Drinks get spilled over our serving robot, and some will run down inside it. This part keeps them off one circuit board, its fuse and the battery beneath.

Datum: the robot's upright axis, with z = 0 on the tops of two M5 standoffs at x = ±97, y = 103. Below lie the board (x ±80, y 66 to 156), the fuse (x 102 to 134, y 68 to 82) and the battery (x ±91, y 64 to 142). Leads arch up to z = −8, the highest close to the deck.

A steel deck ends at y = 62, its top at z = 1. Above, a turning gear reaches out to radius 77 at z = 20, and a turning plate lies at z = 28. During assembly a ring with an opening of 186 mm radius is lowered past the part.

It carries only water and its own weight. It comes off for service. 400 a year.

The job is to catch water and let it go beyond the board. A 2 mm ABS sheet is enough: it doesn't rust, and won't short anything if it is dropped on the board. It is cut on a router, since a laser melts ABS and frees hydrogen cyanide; then two edges are bent hot.

The flat reaches x = ±144, past the fuse. Its outer corners are cut off toward (±86, 158), so every point of the flat stays within about 180 mm of the axis and the ring passes.

Next to the deck the edge turns up, to 12 mm above the underside and 288 mm long, the flat's whole width. That keeps water from running back into the 1.5 mm gap there, and still leaves 8 mm under the gear. The far edge turns down 10 mm along 168 mm, with its outer side at y = 162 and its inner one at y = 160, so drops there fall at least 4 mm beyond the board.

Both turned edges need that length. The board is 160 mm wide, and past the ends of a far one of only 136 mm, drops would leave a plain edge at y = 158, 2 mm beyond the board; they could cling underneath and land on it. Past a near one of 272 mm, which ends at x = 136, they would fall 2 mm from the fuse. At full length, drops fall at least 4 mm clear of the board and 10 mm clear of the fuse. The far one can't also stand further out: at y = 166 its ends would lie 186 mm from the axis and catch the ring. At y = 162 they lie at 182.5 mm, and the ring passes with 3.5 mm to spare.

Two 5.5 mm holes fit the standoffs, so two screws free it.

CAD program (CadQuery, mm):

```python
"""Drip shield. What drips inside the figure runs off its outer edges, clear of board, fuse and battery."""

import cadquery as cq

BATTERY_Y = 103
TIE_X = 97
SHIELD_T = 2
SHIELD_LIP = 12
SHIELD_EDGE = [(144, 72), (144, 108), (86, 158)]  # x, y of its flat; it passes the hem ring's opening
SHIELD_LIPS = [(63.5, 288), (162, 168)]  # y and length of the edge that is turned up, and of the one that is turned down
UP = 1
DOWN = -1
FRONT = -1
BACK = 1
SIDES = (1, -1)  # the robot's left, then its right
CLEAR = {3: 3.4, 4: 4.5, 5: 5.5, 6: 6.6, 8: 9}


def tab(y, z, out, face_z, thick, width, neck, corner=3):
    """A tab bent square from the face at face_z of a level plate. Its outer side lies at y, it ends at z, and its neck runs back into the plate."""
    way = UP if z > face_z else DOWN
    radius = thick
    bend_y = y - out * (radius + thick)
    bend_z = face_z + way * radius
    back_z = face_z - way * thick
    return (
        cq.Workplane("YZ", origin=(-width / 2, 0, 0))
        .moveTo(bend_y - out * neck, face_z)
        .lineTo(bend_y, face_z)
        .tangentArcPoint((y - out * thick, bend_z), relative=False)
        .lineTo(y - out * thick, z)
        .lineTo(y, z)
        .lineTo(y, bend_z)
        .tangentArcPoint((bend_y, back_z), relative=False)
        .lineTo(bend_y - out * neck, back_z)
        .close()
        .extrude(width)
        .faces(">Z" if way == UP else "<Z")
        .edges("|Y")
        .fillet(corner)
    )


TIES = [(side * TIE_X, BATTERY_Y) for side in SIDES]

(inner, long), (outer, short) = SHIELD_LIPS
shield = (
    cq.Workplane("XY")
    .polyline(SHIELD_EDGE + [(-x, y) for x, y in reversed(SHIELD_EDGE)])
    .close()
    .extrude(SHIELD_T)
    .edges("|Z")
    .fillet(4)  # small enough that both lips end on straight edges
    .faces(">Z")
    .workplane(origin=(0, 0, 0))
    .pushPoints(TIES)
    .hole(CLEAR[5])
    .union(tab(inner, SHIELD_LIP, FRONT, SHIELD_T, SHIELD_T, long, 10))
    .union(tab(outer, SHIELD_T - SHIELD_LIP, BACK, 0, SHIELD_T, short, 10))
)

result = shield
```
